- Gear case between motor and suction roller of a robot vacuum. 300,000 a year.
- Datum: roller axis on the case's inboard face; u rearward, v up, depth outboard.
- Output gear at (0, 0): hub 11 across, toothed face at depth 4.2, tip radius 11.2.
- Two gears on steel pins, 2 × 12: (−7.2, 12.5), tip radius 11.6, face at depth 4.1; (−17.1, 29.6), tip radius 9.4, face at 9.1.
- Motor at (−29.3, 32.9) on the inboard face: 10 mm spigot, two M2.5 screws 16 apart, square to the line to the second pin.
- A flat cover, 1.8 thick, closes the case at depth 12.8 with three 2.2 × 9.5 screws and holds the pins' outer ends.
- Chassis bosses, screwed from above with 2.9 mm screws: tops at (20, 2) and (−49, 28), depth 7.
- The floor is 19 below the axis; stay 4 clear of it.
- Up to 0.29 N m at the roller when stalled; dust and damp.

The case must hold four gear centres true while the roller jams, so I mould it in nylon with 30 % glass. It is a tub with 2 mm walls, open toward the cover.

The pocket follows the gears with 1.2 mm to spare. Round the output its outside radius is then 14.4 mm, which leaves 4.6 mm to the floor. Round the motor the pocket is wider than the pinion needs, because the screw heads reach 8 + 2.5 = 10.5 mm from the shaft.

Posts rise to 0.15 mm under each gear, and blind holes of 1.98 mm grip the pins. The output's hub turns directly in an 11.2 mm bore.

Of the cover's three screws, one stands further out from the gears, at (−24.5, 5). The pocket runs straight from the motor to the output, and a screw close to the first pin's gear, at (−20.1, 4.4), would have its axis 0.3 mm inside it and lose more than half of its pilot hole. At (−24.5, 5) the axis is 2.6 mm outside. I ask the cover's designer to put that screw's hole there too, 2.5 mm wide in an ear 5 mm across. All three pilot holes are 10 mm deep, as the screws reach only 9.5 − 1.8 = 7.7 mm in. That leaves 2.8 mm to the inboard face; holes 12.6 mm deep would leave 0.2 mm, a skin too thin to mould.

Two feet, 3 mm thick, sit on the chassis bosses, 69 mm apart. A stalled roller twists them with only 0.29 / 0.069 = 4.2 N, but a cord wound on its 20 mm core can add a pull of 0.29 / 0.010 = 29 N through the hub. Even all 33 N on one foot, 6.5 mm from the wall, give 33 × 6.5 / (12.8 × 3² / 6) = 11 MPa, far below the nylon's strength. Their screw slots are open toward the inboard face, along the mould's draw, so the case needs no slides.

The model, in build123d:

```python
"""Roller case."""

from functools import cache
from math import acos, atan2, cos, degrees, dist, radians, sin, tan
from build123d import *

def polar(radius, angle, centre=(0, 0)):
    return centre[0] + radius * cos(radians(angle)), centre[1] + radius * sin(radians(angle))


def train(tooth, *stages):
    """Each shaft's centre and a tooth's angle, from the output on. A stage: module, driven teeth, driving teeth, bearing to the driving shaft."""
    shafts = [((0, 0), tooth)]
    for module, driven, driving, bearing in stages:
        centre, tooth = shafts[-1]
        shafts.append((polar(module * (driven + driving) / 2, bearing, centre), bearing + 180 + (180 - (tooth - bearing) * driven) / driving))
    return shafts


SIDES = (1, -1)  # the two ways from a middle
THIN = 1.8
DRAFT, PLAIN_WALL = 0.6, 3  # degrees; walls up to 3 high go without
CASE_COVE = 1
LEAD_IN = 0.4
PLAY = 0.2
CLEAR = 3.2
SMALL_PILOT = 1.8
SMALL_PILOT_L = 10  # the cover's screws reach 7.7 into the case
SMALL_BOSS = 5
FINE = 0.6
PINION = 12
WHEEL = 36
IDLER = 30
FACE = 3
GEAR_ROOM = 12.4
CASE_WALL = 2
GEAR_PIN = 2
GEAR_PIN_L = 12
PIN_GRIP = 0.02
PIN_FLOOR = 0.9
LAST_PINION_W = 5
END_PLAY = 0.15
ROLLER_Y = -46
ROLLER_Z = 19
ROLLER_TURN = 45
ROLLER_CASE_X, ROLLER_CASE_DEPTH, ROLLER_LEVELS = 83.5, 12.8, (4.2, 9.1)
ROLLER_STAGES = ((FINE, WHEEL, PINION, 120), (FINE, WHEEL, IDLER, 120), (FINE, IDLER, PINION, 165))
ROLLER_TRAIN = train(ROLLER_TURN, *ROLLER_STAGES)
ROLLER_ROOM = [(c, r) for (c, _), r in zip(ROLLER_TRAIN, (GEAR_ROOM, 12.8, 10.6, GEAR_ROOM))]
ROLLER_CASE_SCREWS = [(-24.5, 5), *[polar(r + 2.4, a, c) for (c, r), a in zip((ROLLER_ROOM[1], ROLLER_ROOM[3]), (15, 130))]]  # the first stands clear of the pocket's straight side, from the motor to the output
ROLLER_FEET = ((-26, 21), (-95, 47))  # each foot's screw and seat in the robot's frame: distance to the rear, height over the floor; ROLLER_Y and ROLLER_Z give the roller's axis there
ROLLER_FOOT_X = ROLLER_CASE_X + 7


def outline(*corners):
    """A polygon; a corner's third number is its radius."""
    with BuildSketch(mode=Mode.PRIVATE) as sketch:
        Polygon(*[corner[:2] for corner in corners], align=None)
        for x, y, radius in (corner for corner in corners if len(corner) > 2 and corner[2]):
            fillet(sketch.vertices().sort_by_distance((x, y, 0))[0], radius)
    return sketch.sketch


def discs(spots, diameter, bore=0):
    with BuildSketch(mode=Mode.PRIVATE) as sketch:
        with Locations(*spots):
            Circle(diameter / 2)
            if bore:
                Circle(bore / 2, mode=Mode.SUBTRACT)
    return sketch.sketch


def hull(circles, more=0):
    """The outline that a belt takes round circles, each (centre, radius)."""
    circles, tangents = [(c, r + more) for c, r in circles], []
    for (a, ra), (b, rb) in ((p, q) for p in circles for q in circles if p is not q):
        normal = degrees(atan2(b[1] - a[1], b[0] - a[0]) - acos((ra - rb) / dist(a, b))) % 360
        out = polar(1, normal)
        if all((c[0] - a[0]) * out[0] + (c[1] - a[1]) * out[1] + r <= ra + 1e-6 for c, r in circles):
            tangents.append((normal, polar(ra, normal, a), b, rb))
    tangents.sort()
    with BuildSketch(mode=Mode.PRIVATE) as sketch:
        with BuildLine():
            for (normal, start, centre, radius), following in zip(tangents, tangents[1:] + tangents[:1]):
                Line(start, polar(radius, normal, centre))
                CenterArc(centre, radius, normal, (following[0] - normal) % 360)
        make_face()
    return sketch.sketch


def prisms(sketch, z0, z1, draft=None, edge=0):
    """A sketch's faces, extruded from z0 to z1. They narrow on the way by the draft, and end in an edge of that radius."""
    draft = DRAFT * (abs(z1 - z0) > PLAIN_WALL + 1e-6) if draft is None else draft
    solids = [Solid.extrude(Pos(0, 0, z0) * face, (0, 0, z1 - z0)) for face in sketch.faces()]
    if draft:
        neutral = Plane((0, 0, z0), z_dir=(0, 0, z1 - z0))
        solids = [solid.draft([face for face in solid.faces() if abs(face.normal_at().Z) < 0.5], neutral, draft) for solid in solids]
    return [solid.fillet(edge, solid.edges().filter_by_position(Axis.Z, z1 - 0.01, z1 + 0.01)) for solid in solids] if edge else solids


def pad(sketch, z0, z1, draft=None, mode=Mode.ADD, plane=Plane.XY, edge=0):
    add([plane.location * solid for solid in prisms(sketch, z0, z1, draft, edge)], mode=mode)


def pocket(sketch, z0, z1, draft=None, plane=Plane.XY, edge=0):
    pad(sketch, z0, z1, draft, Mode.SUBTRACT, plane, edge)


def new_corners(builder, z):
    """The inside corners that the last feature makes with the floor at that height."""
    return builder.edges(Select.NEW).filter_by_position(Axis.Z, z - 0.01, z + 0.01)


def turned(*corners, at=((0, 0),), mode=Mode.ADD):
    """Revolves a profile of (radius, z) about an upright axis through each spot."""
    solid = Solid.revolve((Plane.XZ * outline(*corners)).face(), 360, Axis.Z)
    add([Pos(*spot) * solid for spot in at], mode=mode)


def bosses(spots, diameter, tip, root):
    """Round bosses of that diameter at the tip."""
    pad(discs(spots, diameter), tip, root, -DRAFT)


def holes(spots, diameter, mouth, end, lead_in=LEAD_IN):
    """Straight holes with a lead-in at the mouth."""
    way, radius = (1 if end > mouth else -1), diameter / 2
    entry = [(radius + lead_in, mouth), (radius, mouth + way * lead_in)] if lead_in else [(radius, mouth)]
    turned((0, mouth), *entry, (radius, end), (0, end), at=spots, mode=Mode.SUBTRACT)


def pilots(spots, diameter, mouth, end):
    """Drafted holes for thread-forming screws, no deeper than a core pin stands."""
    way, depth, slope = (1 if end > mouth else -1), min(abs(end - mouth), 7 * diameter), tan(radians(DRAFT))
    radius = diameter / 2 + PLAIN_WALL * slope
    turned((0, mouth), (radius + LEAD_IN, mouth), (radius, mouth + way * LEAD_IN), (radius - (depth - LEAD_IN) * slope, mouth + way * depth), (0, mouth + way * depth), at=spots, mode=Mode.SUBTRACT)


CENTRE = [(0, 0)]


def gear_tub(room, floor, rim, ears=()):
    """The solid block of a case round the gears' room, with bosses for its cover's screws; the room is cut out later."""
    pad(hull(room, CASE_WALL), rim, floor, edge=CASE_COVE + CASE_WALL)
    if ears:
        pad(discs(ears, SMALL_BOSS), rim, floor)
        pilots(ears, SMALL_PILOT, rim, rim - SMALL_PILOT_L)


def gear_seats(seats, wall):
    """A post from the wall to each gear's face; a seat is (centre, height)."""
    for centre, height in seats:
        bosses([centre], GEAR_PIN + 2.4, height, wall)


def pin_start(gear, floor, outside):
    """A gear's pin is centred on it as far as the blind ends of its two holes allow; a gear is (centre, face, length)."""
    _, face, length = gear
    return min(max(face + (length - GEAR_PIN_L) / 2, floor + PIN_FLOOR), outside - PIN_FLOOR - GEAR_PIN_L)


def pin_seats(gears, floor, outside):
    """Blind holes in a case for the gears' pins, which the cover shuts in."""
    for gear in gears:
        holes([gear[0]], GEAR_PIN - PIN_GRIP, gear[1] - END_PLAY, pin_start(gear, floor, outside), 0.3)


def motor_screws(shafts, spacing):
    """The motor's two screws stand square to its first mesh."""
    (gear, _), (motor, _) = shafts[-2:]
    bearing = degrees(atan2(motor[1] - gear[1], motor[0] - gear[0]))
    return [polar(spacing / 2, bearing + way * 90, motor) for way in SIDES]


ROLLER_GEARS = [(ROLLER_TRAIN[1][0], ROLLER_LEVELS[1] - LAST_PINION_W, FACE + LAST_PINION_W), (ROLLER_TRAIN[2][0], ROLLER_LEVELS[1], FACE)]  # centre, inner face, length
ROLLER_HUB_D = 11
ROLLER_FACES = (0, ROLLER_CASE_DEPTH + THIN)


def roller_foot_slots():
    return [(y - ROLLER_Y, z - ROLLER_Z) for y, z in ROLLER_FEET]


@cache
def make_roller_case():
    motor, screw_z = ROLLER_TRAIN[-1][0], ROLLER_FOOT_X - ROLLER_CASE_X
    with BuildPart() as case:
        gear_tub(ROLLER_ROOM, 0, ROLLER_CASE_DEPTH, ROLLER_CASE_SCREWS)
        # Two slotted feet, screwed down from above
        for (u, v), inward in zip(roller_foot_slots(), (-1, 1)):
            pad(outline((u - 4 * inward, v - 0.05), (u + 12 * inward, v - 0.05), (u + 12 * inward, v + 3.05), (u - 4 * inward, v + 3.05)), ROLLER_CASE_DEPTH, 0, DRAFT)
            pocket(outline((u - CLEAR / 2 - 0.1, -1), (u - CLEAR / 2, screw_z + CLEAR / 2, 1.5), (u + CLEAR / 2, screw_z + CLEAR / 2, 1.5), (u + CLEAR / 2 + 0.1, -1)), -v + 1, -v - 4, 0, Plane.XZ)
        pocket(hull(ROLLER_ROOM), ROLLER_CASE_DEPTH, CASE_WALL, edge=CASE_COVE)
        gear_seats([(centre, face - END_PLAY) for centre, face, _ in ROLLER_GEARS], 1)
        pad(discs(CENTRE, ROLLER_HUB_D + 4), 1, ROLLER_LEVELS[0] - END_PLAY, 0)
        fillet(new_corners(case, CASE_WALL), CASE_COVE)
        pocket(discs(CENTRE, ROLLER_HUB_D + PLAY), ROLLER_LEVELS[0], 0)
        pin_seats(ROLLER_GEARS, *ROLLER_FACES)
        holes([motor], 10.2, 0, CASE_WALL)
        holes(motor_screws(ROLLER_TRAIN, 16), 2.7, CASE_WALL, 0, 0)
    return case.part


result = make_roller_case()
```
